On a shaft in a robot's wrist, a bevel gear has to be held at a set distance from a ball bearing. The shaft is 17 mm across. With the bearing's face as datum, the gear's shim pack, 17 × 24 mm, begins at 62.5 mm. The bearing is a 6003: its inner ring is about 22.7 mm across at the face, and the outer ring, which stands still, begins at about 29 mm, beyond the balls and their cage.

The gear's thrust, about 80 N at peak, points away from the bearing and goes into a shoulder of the shaft behind the gear; this piece keeps the gear from shifting back. It all turns together at up to 4,240 rpm in oil, inside a bore of 30 mm at its narrowest. Fine setting is done with the shims. One per robot, 1,000 a year.

A plain sleeve is enough, turned from S355 tube to 62.5 mm long. The length matters because any gap would let the gear shift; the shims only take up what is left.

The outside is 22 mm. That bears on nearly the whole face of the inner ring and stays well clear of the outer one. A 24 mm sleeve to match the shims would only overhang the inner ring toward the cage, and gain next to no support. The bore is 17.2 mm, so the sleeve slides along the shaft without force and its end faces alone decide how it sits.

This leaves a 2.4 mm wall and 148 mm² of section. Even the gear's whole 80 N would give under 1 MPa, so the steel needs no hardening. The edges have 0.3 mm chamfers to keep burrs off the bearing and the thin shims. Oil protects the surface.

The model, in build123d:

```python
"""Gear spacer."""

import math
from collections import namedtuple
from build123d import *

ONE = [(0, 0)]
Metric = namedtuple("Metric", "pitch clear sink head key")
M = {3: Metric(0.5, 3.4, 6.5, 5.5, 2.5), 4: Metric(0.7, 4.5, 8, 7, 3), 5: Metric(0.8, 5.5, 10, 8.5, 4), 6: Metric(1, 6.6, 11, 10, 5),
     8: Metric(1.25, 9, 14, 13, 6), 10: Metric(1.5, 11, 18, 16, 8), 12: Metric(1.75, 13.5, 20, 18, 10), 16: Metric(2, 17.5, 26, 24, 14),
     20: Metric(2.5, 22, 44, 30, 17), 18: Metric(1.5, 19, 24, 23, 8), 25: Metric(1.5, 26, 36, 30, 0)}
PILOT_X = 109
SPUR_MODULE = 2
SPUR_TEETH = 40
GEAR_STEP = SPUR_MODULE * SPUR_TEETH
BEARINGS = {"6003": (17, 35, 10), "6004": (20, 42, 12), "6008": (40, 68, 15), "6810": (50, 65, 7), "6813": (65, 85, 10), "6906": (30, 47, 9)}
LOW = (Align.CENTER, Align.CENTER, Align.MIN)
CUT = Mode.SUBTRACT


def outline(points, radius=0, plane=Plane.XY):
    if sum(a[0] * b[1] - a[1] * b[0] for a, b in zip(points, points[1:] + points[:1])) < 0:
        points = points[::-1]
    with BuildSketch(plane) as sketch:
        Polygon(*points, align=None)
        if radius:
            fillet(sketch.vertices(), radius)
    return sketch.sketch


def rod(d, z0, z1, at=Pos(), mode=Mode.ADD, spots=ONE):
    with Locations(*[at * Pos(x, y, min(z0, z1)) for x, y in spots]):
        Cylinder(d / 2, abs(z1 - z0), align=LOW, mode=mode)


def spun(profile, at=Pos(), mode=Mode.ADD, radius=0):
    """A revolved (radius, z) profile."""
    revolve(outline(profile, radius, Plane(at * Plane.XZ.location)), at.z_axis, mode=mode)


def stepped(outer, inner=(), edge=0.5):
    """Turned profile from (diameter, z from, z to) steps, its outside corners chamfered."""
    inner = inner or [(0, outer[0][1], outer[-1][2])]
    points = [(d / 2, z) for d, *ends in outer for z in ends] + [(d / 2, z) for d, *ends in inner for z in ends][::-1]
    profile = []
    for a, b, c in zip(points[-1:] + points[:-1], points, points[1:] + points[:1]):
        convex = (b[0] - a[0]) * (c[1] - b[1]) > (b[1] - a[1]) * (c[0] - b[0])
        if convex and b[0] and min(math.dist(a, b), math.dist(b, c)) > 2 * edge:
            profile += [tuple(u + (v - u) * edge / math.dist(b, n) for u, v in zip(b, n)) for n in (a, c)]
        else:
            profile.append(b)
    return profile


def keyseat(seat, mode=CUT, height=12):
    with BuildSketch(Plane.YZ.offset(seat.floor)) as slot:
        with Locations((0, seat.z)):
            SlotOverall(seat.length, seat.width, rotation=90)
    extrude(slot.sketch, height, mode=mode)


def drill(patterns):
    """Cuts hole patterns; a tapped hole is drilled two pitches deeper than its thread."""
    cutters = []
    for h in patterns:
        with BuildPart(mode=Mode.PRIVATE) as cutter:
            rod(h.d, 0, h.depth if h.kind == "sink" else -h.depth)
            if h.kind == "tap":
                rod(core_d(h.d), 0, -h.depth - 2 * M[h.d].pitch)
        cutters += [h.face * Pos(*spot) * cutter.part for spot in h.spots]
    if cutters:
        add(cutters, mode=CUT, clean=False)


def core_d(screw):
    return {8: 6.8, 12: 10.2}.get(screw, screw - M[screw].pitch)


BEVEL_TOE = 22
SHIM = 0.5
BEVEL_CLIP = BEVEL_TOE - SHIM
A6_APEX = 2 * GEAR_STEP
PILOT_BACK = PILOT_X + BEARINGS["6003"][2]
GEAR_SPACER_LENGTH = A6_APEX + BEVEL_CLIP - PILOT_BACK
GEAR_SPACER = stepped([(22, 0, GEAR_SPACER_LENGTH)], [(17.2, 0, GEAR_SPACER_LENGTH)], 0.3)
profile = GEAR_SPACER
holes = ()
keyseats = ()

with BuildPart() as part:
    spun(profile)
    drill(holes)
    for seat in keyseats:
        keyseat(seat)

result = part.part
```
